Ahead of each aileron, the wing's upper and lower skins need a wall that joins them and closes the wing box. The wall stands between two ribs, at 514.5 and 963.5 mm from the aircraft's centre line, with its front face 152 mm behind the root's leading edge, where three more ribs butt against it. The aileron's bay begins 160 mm behind that edge at its outboard end. The space between the skins falls from 19 mm inboard to 13 mm outboard. A hinge arm 6 mm wide passes through from the middle one of these ribs at about 759 mm; its underside lies almost 6 mm above the lower skin's inside. The load is shear from wing twist, and 300 are needed a year, half of them for each wing.

A long, straight strip under shear suits 3 mm plywood, which is light and glues well along its edges. The laser cuts the taper and the notch in one pass.

The strip is 448.8 mm long and so leaves 0.1 mm to the rib at each end. Its height follows the skins' inside at its rear face, less 0.17 mm for epoxy at top and bottom, and falls from 18 to 12 mm. The wing gets thinner toward the back, so a strip cut to the front face's height would jam there. At 3 mm thick it ends 5 mm ahead of the aileron's bay at the narrowest place.

One notch, 7 mm wide and open at the top, leaves the hinge arm, which runs slightly askew, 0.3 mm inboard and 0.7 mm outboard. Just under 5 mm of wood stays below it, so the strip remains one piece and can be handled and set as such.

The shape is flat with no face of its own, so the same piece turned over serves the other wing.

CAD program (FreeCAD, mm):

```python
"""Aileron web, drawn flat: x runs outboard from the aircraft's centre line, y up from the wing's leading edge,
and z through the thickness, on the left wing forward from the rear face.
"""

import FreeCAD as App
import Part
from FreeCAD import Vector

BOND = 0.17  # epoxy line between a skin and what it is bonded to
PLY = 3
HALF_SPAN, ROOT_X = 1150, 95
WING_ROOT, WING_TIP = (0, 255, 0.135), (37, 165, 0.118)  # leading edge, chord, thickness
CAMBER, CREST = 0.04, 0.4
WING_WALL = 1.0
WEB_Y = 152
AILERON_FROM = 514.5
AILERON_TO = 963.5
HINGE_YS = (171, 165)
KNUCKLE = 4
HORN_X = 228
X, Y = Vector(1, 0, 0), Vector(0, 1, 0)


def foil(u, side, chord, thick, camber=0.0, edge=1.2, wall=0.0):
    """A point (along, up) of a four-digit section, u from 0 at the nose to 1 at the trailing edge, wall inside the skin."""
    def skin(u):
        f = u * u
        half = 5 * thick * (0.2969 * u - 0.126 * f - 0.3516 * f ** 2 + 0.2843 * f ** 3 - 0.1036 * f ** 4)
        mean = camber * (1 - ((f - CREST) / (CREST if f < CREST else 1 - CREST)) ** 2)
        return Vector(chord * f, chord * (mean + side * half) + side * edge / 2 * f, 0)
    heading = skin(u + 1e-4) - skin(u - 1e-4)
    heading.normalize()
    point = skin(u) + Vector(heading.y, -heading.x, 0) * (side * wall)
    return point.x, point.y


def wing_point(x, u, side, wall=0.0):
    root, tip = (Vector(0, nose, 0) + Vector(0, *foil(u, side, chord, thick, CAMBER, wall=wall)) for nose, chord, thick in (WING_ROOT, WING_TIP))
    return root + (tip - root) * ((x - ROOT_X) / (HALF_SPAN - ROOT_X)) + X * x


def wing_height(x, y, side, wall=0.0):
    low, high = 0.0, 1.0
    for _ in range(24):
        mid = (low + high) / 2
        low, high = (mid, high) if wing_point(x, mid, side, wall).y < y else (low, mid)
    return wing_point(x, low, side, wall).z


def hinge_line():
    """The aileron's frame in the wing: origin at its inboard end, x along the hinge, just under the upper skin."""
    a, b = (Vector(x, y, wing_height(x, y, 1) - KNUCKLE - 0.3) for x, y in zip((AILERON_FROM, AILERON_TO), HINGE_YS))
    along = b - a
    normal = along.cross(Y)
    return App.Placement(a, App.Rotation(along, normal.cross(along), normal, "XZY"))


HINGE_IN_WING = hinge_line()
WING_LINING = WING_WALL + BOND

LUG_FROM = HORN_X + 14
LUG_THICK = 6

ends = (AILERON_FROM + 0.1, AILERON_TO - 0.1)
lug = HINGE_IN_WING.multVec(Vector(LUG_FROM + LUG_THICK / 2, 0, 0))
corners = [Vector(x, wing_height(x, WEB_Y + PLY, side, WING_LINING), 0) for side in (-1, 1) for x in ends[::-side]]
web = Part.Face(Part.makePolygon(corners + corners[:1])).extrude(Vector(0, 0, PLY))
notch = Part.makeBox(LUG_THICK + 1, 20, PLY, Vector(lug.x - (LUG_THICK + 1) / 2, lug.z - KNUCKLE - 1, 0))

result = web.cut(notch)
Part.show(result)
```
